This is the floor and the two end walls of a small tracked vehicle's hull. Measure from the underside of the floor, the middle of the width and the hull's front end.

- Two upright side plates, 855 mm long, close the hull. Their inner faces are 340 mm apart and are joined to this part along floor and ends.
- A deck lies across the top, 176 mm up.
- A 20 kg battery, 310 mm long, stands in a sheet tray welded to the floor, centred 355 mm from the front. Allow 600 N for bumps.
- Three cross beams support the floor from below, 310, 470 and 630 mm from the front.
- Along each top edge a beam runs from 5 to 850 mm; the end walls must stay clear of it.
- Water that gets in must run out whichever way the vehicle is parked.
- 60 a year, with no dedicated tooling.

Floor and end walls are one strip of 3 mm S235, laser-cut and bent up twice. That leaves no weld across the floor's ends, and the sides close the box with straight seams. The strip is 340 mm wide to fit between the side plates, and the walls end 176 mm up, level with the deck's underside.

Two of the three cross beams lie under the battery, so the floor doesn't have to span the hull alone. The walls are 3 mm thick, which leaves 2 mm to the ends of the top beams. The inside bend radius equals the thickness.

Four 8 mm drains sit near the corners, 145 mm from the middle and 25 mm from the front end or 30 mm from the rear. One of them is close to the lowest point however the hull tilts. The part weighs about 9.6 kg.

CAD program (build123d, mm):

```python
"""Hull tub. y runs to the rear, and y = 0 lies 425 mm behind the hull's front end; z = 0 is the floor's underside."""

import math
from build123d import *

HULL_X, HULL_FRONT, HULL_FLOOR = 174, -425, 112
HULL_REAR = 430
HULL_SIDE_T = 4
HULL_T = 3
DECK_T = 4
DECK_Z = 292
HULL_IN, HULL_TOP = HULL_X - HULL_SIDE_T, DECK_Z - DECK_T
DRAIN_D, DRAINS = 8, (145, 400)  # in the four corners of the hull's floor
UP = (0, 0, 1)


def polar(r, angle):
    return r * math.cos(math.radians(angle)), r * math.sin(math.radians(angle))


def corners(x, y):
    return [(-x, -y), (x, -y), (x, y), (-x, y)]


def outline(points):
    """A face in XY through (x, y) or (x, y, corner): a positive corner is a radius, a negative one a chamfer."""
    spots, ends, edges = [Vector(p[0], p[1]) for p in points], [], []
    for k, p in enumerate(spots):
        corner = points[k][2] if len(points[k]) > 2 else 0
        u, v = (spots[k - 1] - p).normalized(), (spots[(k + 1) % len(spots)] - p).normalized()
        half = math.radians(u.get_angle(v)) / 2
        back = corner / math.tan(half) if corner > 0 else -corner
        ends.append((p + u * back, p + v * back, corner > 0 and p + (u + v).normalized() * (corner / math.sin(half) - corner)))
    for (a, b, crown), following in zip(ends, ends[1:] + ends[:1]):
        if (a - b).length > 1e-6:
            edges.append(Edge.make_three_point_arc(a, crown, b) if crown else Edge.make_line(a, b))
        if (b - following[0]).length > 1e-6:
            edges.append(Edge.make_line(b, following[0]))
    return Face(Wire(edges))


def prism(points, start, end, plane=Plane.XY, mode=Mode.ADD):
    extrude(plane.offset(start) * outline(points), end - start, dir=plane.z_dir, mode=mode)


def block(x0, x1, y0, y1, z0, z1, mode=Mode.ADD, corner=0):
    prism([(x0, y0, corner), (x1, y0, corner), (x1, y1, corner), (x0, y1, corner)], z0, z1, mode=mode)


def flange(a, b, t, *legs):
    """Bends a flange of a sheet (z 0 to t) at its edge from a to b, which has the sheet on its left. legs: (angle, flat length); + folds up. The inside radius is t."""
    a, b = Vector(*a), Vector(*b)
    along = (b - a).normalized()
    plane = Plane(origin=a, x_dir=along.cross(Vector(UP)), z_dir=-along)
    spot, heading, faces = Vector(0, t / 2), 0, []
    for angle, length in legs:
        side = math.copysign(1, angle)
        centre = spot + Vector(*polar(1.5 * t, heading + 90 * side))
        arcs = [[centre + Vector(*polar(r, heading - 90 * side + angle * k / 2)) for k in range(3)] for r in (t, 2 * t)]
        heading += angle
        run = Vector(*polar(length, heading))
        way = [arcs[0][2], arcs[0][2] + run, arcs[1][2] + run, arcs[1][2]]
        edges = [Edge.make_three_point_arc(*arc) for arc in arcs] + [Edge.make_line(p, q) for p, q in [*zip(way, way[1:]), (arcs[0][0], arcs[1][0])]]
        faces.append(plane * Face(Wire(edges)))
        spot = (way[1] + way[2]) / 2
    extrude(faces, (b - a).length, dir=along)


bend, front, rear = 2 * HULL_T, HULL_FRONT + 2 * HULL_T, HULL_REAR - 2 * HULL_T
with BuildPart() as p:
    block(-HULL_IN, HULL_IN, front, rear, 0, HULL_T)
    with Locations(*corners(*DRAINS)):
        Hole(DRAIN_D / 2)
    flange((-HULL_IN, front), (HULL_IN, front), HULL_T, (90, HULL_TOP - HULL_FLOOR - bend))
    flange((HULL_IN, rear), (-HULL_IN, rear), HULL_T, (90, HULL_TOP - HULL_FLOOR - bend))

result = p.part
```
